Design the lid of an outdoor, oil-filled transformer tank, 500 a year. It also carries core and coils. Sizes from its centre, x lengthwise:

- M10 bolts round x ±540, y ±300, pitch 90 and 100, on 6 mm spacers. The 8 mm rim below ends at ±555, ±320; keep rain off this joint.
- Bushings in 74 holes: x 0, ±250, y 195 (36 A).
- Stainless plate 525 x 120 x 6, corner radius 20, flush, at 67.5, -190, round the 909 A stems.
- Tap switch neck, 40 with a flat 18.5 toward +y: -130, 35.
- Gauge bore 38: -456, -210; filler bore 24: -245, -150; thermometer tube 20: 480, -120.
- Underneath: beams at x ±423, ribs at y -100 and 120.

Lugs at ±410, ±142 pull at most 6.8 kN each; posts at ±400, -221 and 165 hang 3.3 kN each. Inner faults bring 0.35 bar.

The lid has to seal, shed rain and spread lifting loads into the frame beneath it. One S235 plate does this: the laser cuts every opening in one setting, and the plate welds to beams, lugs and posts.

It is 6 thick, flush with the stainless plate. In the widest bay, 220 between the ribs, a fault's surge gives 0.035 x 220² / (2 x 6²) = 24 MPa.

All four edges turn down 27, to 1140 x 660 outside. They stiffen the plate along the bolts and end 7 below the rim's underside, so water drips off outside the joint. The folds start 16.5 beyond the bolts, which leaves 20 mm washers lying flat. The corners stay open, since the plate can't fold both ways there; separate corner pieces are welded in.

Ordinary steel may surround 36 A, but would heat round 909 A. The opening for the stainless plate therefore takes in all those stems, with 0.1 a side for welding.

The model, in build123d:

```python
"""Cover."""

from build123d import *

BEND_R = 7.5  # inside the cover's folds
WELD_GAP = 0.1
LOOSE_PLAY = 0.5
COVER_L, COVER_W, COVER_T, COVER_SKIRT = 1140, 660, 6, 27
BOLTS_X, BOLT_PITCH_X = 13, 90
BOLTS_Y, BOLT_PITCH_Y = 7, 100
BOLT_HOLE = 12
FLAT_X, FLAT_Y = (size / 2 - BEND_R - COVER_T for size in (COVER_L, COVER_W))  # where the edges begin to turn down
BOLT_X, BOLT_Y = BOLT_PITCH_X * (BOLTS_X - 1) / 2, BOLT_PITCH_Y * (BOLTS_Y - 1) / 2
FILLER_AT = (-245, -150)
FILLER_THREAD = 24
POCKET_AT = (480, -120)
POCKET_HOLE = 20.3
HV_PITCH, HV_Y = 250, 195
HV_HOLE = 74
LV_PITCH, LV_Y = 135, -190
INSERT_L, INSERT_W, INSERT_R = 525, 120, 20  # non-magnetic plate round the four stems
GAUGE_AT = (-456, -210)
GAUGE_BORE = 38
TAP_AT = (-130, 35)
TAP_NECK = 40
TAP_NECK_FLAT = 18.5
PHASES = (-1, 0, 1)
COVER_BOLTS = [(BOLT_PITCH_X * i - BOLT_X, BOLT_PITCH_Y * j - BOLT_Y) for i in range(BOLTS_X) for j in range(BOLTS_Y) if i in (0, BOLTS_X - 1) or j in (0, BOLTS_Y - 1)]


def skirt(start, plane):
    """Section of the cover's turned-down edge."""
    r, out = BEND_R, BEND_R + COVER_T
    with BuildSketch(plane) as sketch:
        with Locations((start, -out)):
            Circle(out)
            Circle(r, mode=Mode.SUBTRACT)
            Rectangle(out, out, align=Align.MIN, mode=Mode.INTERSECT)
        with Locations((start + r, -COVER_SKIRT)):
            Rectangle(COVER_T, COVER_SKIRT - out, align=Align.MIN)
    return sketch.sketch


def insert_plan(play=0.0):
    with BuildSketch() as sketch:
        RectangleRounded(INSERT_L + 2 * play, INSERT_W + 2 * play, INSERT_R + play)
    return sketch.sketch


def tap_neck_plan(play=0.0):
    """The tap switch's neck, with the flat that keeps it from turning."""
    with BuildSketch() as sketch:
        Circle(TAP_NECK / 2 + play)
        with Locations((0, TAP_NECK_FLAT + play)):
            Rectangle(TAP_NECK, TAP_NECK, align=(Align.CENTER, Align.MIN), mode=Mode.SUBTRACT)
    return sketch.sketch


def cover_openings():
    with BuildSketch() as sketch:
        with Locations(*COVER_BOLTS):
            Circle(BOLT_HOLE / 2)
        with Locations(*[(k * HV_PITCH, HV_Y) for k in PHASES]):
            Circle(HV_HOLE / 2)
        for at, d in ((GAUGE_AT, GAUGE_BORE), (FILLER_AT, FILLER_THREAD), (POCKET_AT, POCKET_HOLE)):
            with Locations(at):
                Circle(d / 2)
        with Locations((LV_PITCH / 2, LV_Y)):
            add(insert_plan(WELD_GAP))
        with Locations(TAP_AT):
            add(tap_neck_plan(LOOSE_PLAY / 2))
    return sketch.sketch


with BuildPart() as part:
    extrude(skirt(FLAT_Y, Plane.YZ), FLAT_X, both=True)
    mirror(about=Plane.XZ)
    with BuildSketch():
        Rectangle(2 * FLAT_X, 2 * FLAT_Y)
        add(cover_openings(), mode=Mode.SUBTRACT)
    extrude(amount=-COVER_T)
    for plane in (Plane.XZ, Plane.XZ.rotated((0, 0, 180))):
        extrude(skirt(FLAT_X, plane), FLAT_Y, both=True)

result = part.part
```
